On a rocker-bogie rover the two legs must swing opposite ways. This piece couples them: it lies flat above the deck, turns on an upright M3 screw at its centre, and is pushed at each end by a link.

Taking the centre screw as datum, the link pins are upright M3 screws 37.1 mm to the left and right. The piece swings 11 degrees each way. Two 3.2 mm posts stand 20 mm ahead of the centre line, 20 mm to each side.

In the worst case, with one side of the rover standing on its front wheel, each link pushes with 16 N fore or aft. The joints rock slowly and dry. One per rover, so 2,000 a year.

Each link pushes with 16 N at 37.1 mm, so the bending moment is greatest at the centre screw: 16 x 37.1 = 594 N mm. The shape follows it, 14 mm wide in the middle and tapering to round ends of 3.5 mm radius.

With the 3.2 mm hole taken out, the middle section in 3 mm board has a modulus of 97 mm³. The stress is 594 / 97, about 6 N/mm², low for MDF. The piece is therefore laser-cut from 3 mm MDF.

All three holes are 3.2 mm for M3 screws. The wood turns directly on the screw, which is enough for slow rocking through 11 degrees. Round ends leave 1.9 mm of board outside each pin.

At full swing the front edge stays well behind the two posts.

The model, in FreeCAD:

```python
"""Bar."""

import FreeCAD as App
import Part
from FreeCAD import Vector

THICK = 3
M3_HOLE = 3.2
END_PLAY = 0.1  # along each pivot
BODY_X = 32.5
ROCKER_X = BODY_X + THICK + END_PLAY + THICK / 2
BAR_END_R = 3.5
BAR_W = 14

a = Vector(-ROCKER_X, -BAR_END_R, 0)
b = Vector(0, -BAR_W / 2, 0)
c = Vector(ROCKER_X, -BAR_END_R, 0)
d = Vector(ROCKER_X, BAR_END_R, 0)
e = Vector(0, BAR_W / 2, 0)
f = Vector(-ROCKER_X, BAR_END_R, 0)

outline = Part.Wire([
    Part.LineSegment(a, b).toShape(),
    Part.LineSegment(b, c).toShape(),
    Part.Arc(c, Vector(ROCKER_X + BAR_END_R, 0, 0), d).toShape(),
    Part.LineSegment(d, e).toShape(),
    Part.LineSegment(e, f).toShape(),
    Part.Arc(f, Vector(-ROCKER_X - BAR_END_R, 0, 0), a).toShape(),
])
p = Part.Face(outline).extrude(Vector(0, 0, THICK))

for x in (-ROCKER_X, 0, ROCKER_X):
    p = p.cut(Part.makeCylinder(M3_HOLE / 2, THICK + 2, Vector(x, 0, -1)))

result = p
Part.show(result)
```
